Design the hand lever of a toggle latch that closes a portable grill. It turns on a 2.5 mm pin, 7 mm off the wall, between whose ends stand two fixed ears, 12.6 mm over their outsides and reaching 4.5 mm out from the pin's axis. They are folded up from a 1.2 mm base plate on the wall, which runs on below them, 18 mm wide, to 19 mm below the pin. A sprung hook of 2 mm wire hangs on the lever by two turned-in ends; shut, its bar sits 15.7 mm above the pin and 4.7 mm nearer the wall, and draws with 80 N, after a peak of 120 N on the way. Once shut, the pull itself must keep the lever down, yet a thumb in a glove should free it with far less than 40 N. A year's production takes 120,000, for use outdoors and close to a fire.

The hook has to pull past the pin's centre, so its pivot belongs below the pin and close to the wall. I place the 2.4 mm pivot holes 10.5 mm below the pin along the lever. When the lever is shut, leaning 12° inward, the line of pull passes 2.8 mm on the wall side of the pin, and the tension holds the lever down. Freeing it takes about 80 × 2.8/26 = 9 N at the thumb tab.

The lever is a channel of 1.5 mm stainless 304, 16 mm wide, folded in a progressive die. Its 13 mm inside clears the ears by 0.2 mm a side. The heels of the cheeks meet the base and set the shut position.

Below the cheeks the back narrows to a neck, so that it can bend on its own, and then widens to a rounded tab 14 mm across, turned out by 30° to let a thumb get behind it. At the peak, the wire presses on each cheek with 60/(2 × 1.5) = 20 MPa.

The part in CadQuery (millimetres):

```python
"""Latch lever. About its pin: x across, y up along the lever, z away from the wall.

Drawn without its lean of 12 degrees, at which the heels of the cheeks stop it on the base.
"""

import math

import cadquery as cq

LEVER_T = 1.5
PIN_HOLE = 2.7
EAR_R = 4.5
EAR_CORNER = 4
RELIEF = 2
LEVER_W = 16
BACK_H = 8
BACK_L = 15.5
BACK_TOP = 3.5
NECK_W, CHEEK_H = LEVER_W - 4 * LEVER_T, BACK_H - 2 * LEVER_T
CHEEK = [(-BACK_TOP, CHEEK_H, 0), (EAR_R, EAR_R, 3.5), (EAR_R, -EAR_R, EAR_CORNER), (-BACK_L, -2.75, 1), (-BACK_L, CHEEK_H, 0)]  # y, z, radius
THUMB_W, THUMB_L, THUMB_ANGLE, THUMB_BEND = 14, 15, 30, 2.5
THUMB = [(NECK_W / 2, 0, 0), (THUMB_W / 2, -3, 0), (THUMB_W / 2, -THUMB_L, 6.5)]  # x, y, radius
PIVOT, PIVOT_HOLE = (-10.5, 0.7), 2.4  # shut, the bail pulls 2.8 mm inside the pin, and about 9 N frees the lever


def rounded(workplane, corners, depth):
    """A plate through corners (x, y, radius)."""
    plate = workplane.polyline([c[:2] for c in corners]).close().extrude(depth)
    for x, y, radius in corners:
        if radius:
            middle = workplane.plane.toWorldCoords((x, y, depth / 2)).toTuple()
            plate = plate.edges(cq.selectors.NearestToPointSelector(middle)).fillet(radius)
    return plate


def both_sides(half):
    return half + [(-x, *rest) for x, *rest in reversed(half)]


def on_bend(radius, angle):
    """The point (y, z) on the bend between back and thumb, this many degrees round."""
    a = math.radians(angle)
    return (
        -BACK_L - RELIEF / 2 - radius * math.sin(a),
        BACK_H + THUMB_BEND - radius * math.cos(a),
    )


# the folded U, open towards the wall and at both ends
channel = (
    cq.Workplane("XY", origin=(0, 0, BACK_H))
    .rect(LEVER_W, 2 * BACK_L)
    .extrude(-(BACK_H + 2 * EAR_R))
    .edges("|Y and >Z")
    .fillet(2 * LEVER_T)
    .faces("<Z or <Y or >Y")
    .shell(-LEVER_T)
)

# the outline of the cheeks, with the holes for pin and bail
side = cq.Workplane("YZ", origin=(-LEVER_W, 0, 0))
outline = rounded(side, [(-BACK_TOP, BACK_H, 0), *CHEEK, (-BACK_L, BACK_H, 0)], 2 * LEVER_W)
pin_hole = side.circle(PIN_HOLE / 2).extrude(2 * LEVER_W)
pivot_hole = side.moveTo(*PIVOT).circle(PIVOT_HOLE / 2).extrude(2 * LEVER_W)

# the back runs on into the bend
outer = THUMB_BEND + LEVER_T
knee = on_bend(THUMB_BEND, THUMB_ANGLE)
neck = (
    cq.Workplane("YZ", origin=(-NECK_W / 2, 0, 0))
    .moveTo(-BACK_TOP, BACK_H)
    .lineTo(*on_bend(THUMB_BEND, 0))
    .threePointArc(on_bend(THUMB_BEND, THUMB_ANGLE / 2), knee)
    .lineTo(*on_bend(outer, THUMB_ANGLE))
    .threePointArc(on_bend(outer, THUMB_ANGLE / 2), on_bend(outer, 0))
    .lineTo(-BACK_TOP, BACK_H - LEVER_T)
    .close()
    .extrude(NECK_W)
)

tilt = math.radians(THUMB_ANGLE)
thumb_plane = cq.Plane(origin=(0, *knee), xDir=(1, 0, 0), normal=(0, math.sin(tilt), math.cos(tilt)))
thumb = rounded(cq.Workplane(thumb_plane), both_sides(THUMB), -LEVER_T)

result = channel.intersect(outline).cut(pin_hole).cut(pivot_hole).union(neck).union(thumb)
```
